- Covers the wiring between a soldering iron's heater socket and its cable connector.
- Datum: rear face and top of the iron's block, which is 24 mm wide.
- The iron's axis lies 16 mm in front of the rear face. The heater socket there is 14 mm across.
- A slot for leads, 8 mm wide and 13 mm deep, runs from the socket to the rear face and is open at the top.
- M3 threads in the rear face, 6.5 mm each side of the middle, 22.5 mm below the top.
- Connector: M12×1 panel socket with 6 mm of thread, leaving sideways.
- Five leads, 1.4 mm thick, are joined with the hood off, so they need room for slack.
- Two of the leads bring the heater 100 V, two are its thermocouple's, and one is earth.
- The heater below runs at 450 °C. The hood moves with the iron, so it should be light.
- 150 a year.

Slack and connector decide the shape. The hood stands 16 mm out from the block, is as wide as the block, and 26 mm high. A chamber, 15.5 × 15.5 mm and 13.5 mm deep, is milled in from the side that meets the block. The leads fold into it as the hood goes on.

The chamber is off centre: one side wall is 2.5 mm thick, the other 6 mm, which is the full length of the connector's thread. The back wall is 2.5 mm.

A tongue 3 mm thick and 7.8 mm wide reaches forward from the top and shuts the open slot. It ends 0.3 mm short of the heater socket.

Two M3 screws pass below the chamber, with sunk heads. Through them a pull on the cable goes into the block and not into the joints.

Aluminium stands the heat, holds a fine M12 thread and is light. Milled from a block, it needs no tool of its own.

Aluminium also conducts: without an earth point, a 100 V lead that comes off its joint can make the hood live. So an M3 thread goes through the back wall, 5 mm from the middle toward the thin side wall and 14 mm below the top. There a ring terminal from the connector's earth pin is screwed on inside the chamber, on bare metal.

CAD program (CadQuery, mm):

```python
"""Heater hood. The socket's leads are joined to the connector with the hood off, and their slack folds into its chamber. Its tongue shuts their way in the block.
The origin is the point of the soldering tip, with z up the iron's axis and x to the rear: the block's rear face is at x = 16, and its top at z = 162."""

import cadquery as cq

COVER_WALL = 2.5
CLEAR = {2: 2.4, 2.5: 2.9, 3: 3.4, 4: 4.5, 5: 5.5, 6: 6.6, 8: 9}
BLOCK_Z = (92, 162)
BLOCK_REAR = 16
BLOCK_HALF = 12
HOOD, HOOD_CHAMBER, HOOD_SCREWS, HOOD_GRIP, LEAD_WAY = (32, 136), (29.5, 6, 143.5), [(6.5, 139.5), (-6.5, 139.5)], 10, (8, 149, 159)  # to x, from z; to x, to y, from z; wide, from z, to z
BUSH = (14, 8)
HEATER_PLUG_AT = (24, 151.5)
HOOD_EARTH = (-5, 148)  # M3, for the earth terminal inside the chamber; the metal round it stays bare


def block(x0, x1, y0, y1, z0, z1):
    return cq.Workplane(origin=(x0, y0, z0)).box(x1 - x0, y1 - y0, z1 - z0, centered=False)


def hood_chamber():
    return block(
        BLOCK_REAR, HOOD_CHAMBER[0], COVER_WALL - BLOCK_HALF, HOOD_CHAMBER[1], HOOD_CHAMBER[2], LEAD_WAY[2]
    ).edges("|X").fillet(2.6)


(back, low), top = HOOD, BLOCK_Z[1]
tongue = block(BUSH[0] / 2 + 0.3, BLOCK_REAR, 0.1 - LEAD_WAY[0] / 2, LEAD_WAY[0] / 2 - 0.1, LEAD_WAY[2], top)
plug_hole = (
    cq.Workplane("XZ", origin=(0, BLOCK_HALF, 0))
    .center(*HEATER_PLUG_AT)
    .circle(12 / 2)
    .extrude(BLOCK_HALF - (HOOD_CHAMBER[1] - 3))
)

hood = (
    block(BLOCK_REAR, back, -BLOCK_HALF, BLOCK_HALF, low, top)
    .edges("|X").fillet(2)
    .union(tongue)
    .cut(hood_chamber())
    .cut(plug_hole)
)
hood = (
    hood.faces(">X").workplane(origin=(0, 0, 0))
    .pushPoints(HOOD_SCREWS)
    .cboreHole(CLEAR[3], 6, back - BLOCK_REAR - HOOD_GRIP)
)
hood = (
    hood.faces(">X").workplane(origin=(0, 0, 0))
    .pushPoints([HOOD_EARTH])
    .hole(3, back - HOOD_CHAMBER[0])
)

result = hood
```
